A robot's elbow housing is screwed to its gear unit through a cast aluminium web, and friction in that joint carries up to 70 N m. The screw heads alone would crush the casting. A part is needed between them.

- Six M5 screws on a 27 mm circle, evenly spaced, each tightened to 7 kN. Heads are 8.5 mm in diameter.
- The web is 8 mm thick with 5.5 mm holes. Its milled seat is 40 mm in diameter, centred on the screw circle.
- Threads in the gear unit are 12.5 mm deep.
- The casting yields at roughly 200 MPa.
- Dry indoor air, 2,000 a year.

Under a bare M5 head there are only 33 mm² of aluminium, so 7 kN presses with about 210 MPa. That is over the casting's yield, and the preload would creep away.

One common ring solves it for all six screws. At 38 mm outside and 15 mm inside, less the holes, it bears on about 815 mm². The total of 42 kN then presses with 52 MPa on average. The outside leaves 1 mm to the edge of the milled seat.

I use 3 mm S355 steel, which is stiff enough to carry load out between the heads. With the 8 mm web, the grip is 11 mm, so an M5 x 20 screw still has 9 mm in its thread. The flat shape is laser cut with its six 5.5 mm holes and needs no machining. Tumbling takes off the burrs, which would otherwise dig into the casting, and zinc plating keeps rust away.

The model, in CadQuery:

```python
"""Clamp ring."""

import cadquery as cq

CLEAR = {2.5: 2.9, 3: 3.4, 4: 4.5, 5: 5.5, 6: 6.6, 8: 9}

OUT_PCD, OUT_HOLES, OUT_SCREW = 27, 6, 5
CLAMP_D, CLAMP_HOLE, CLAMP_T = 38, 15, 3      # steel ring under the elbow's output screws


def make_clamp_ring():
    """Spreads the pull of the gear unit's six output screws over the cast web."""
    return (
        cq.Workplane("XY")
        .circle(CLAMP_D / 2)
        .circle(CLAMP_HOLE / 2)
        .extrude(CLAMP_T)
        # the first hole lies half a step off x
        .polarArray(OUT_PCD / 2, 180 / OUT_HOLES, 360, OUT_HOLES)
        .circle(CLEAR[OUT_SCREW] / 2)
        .cutBlind(CLAMP_T)
    )


result = make_clamp_ring()
```
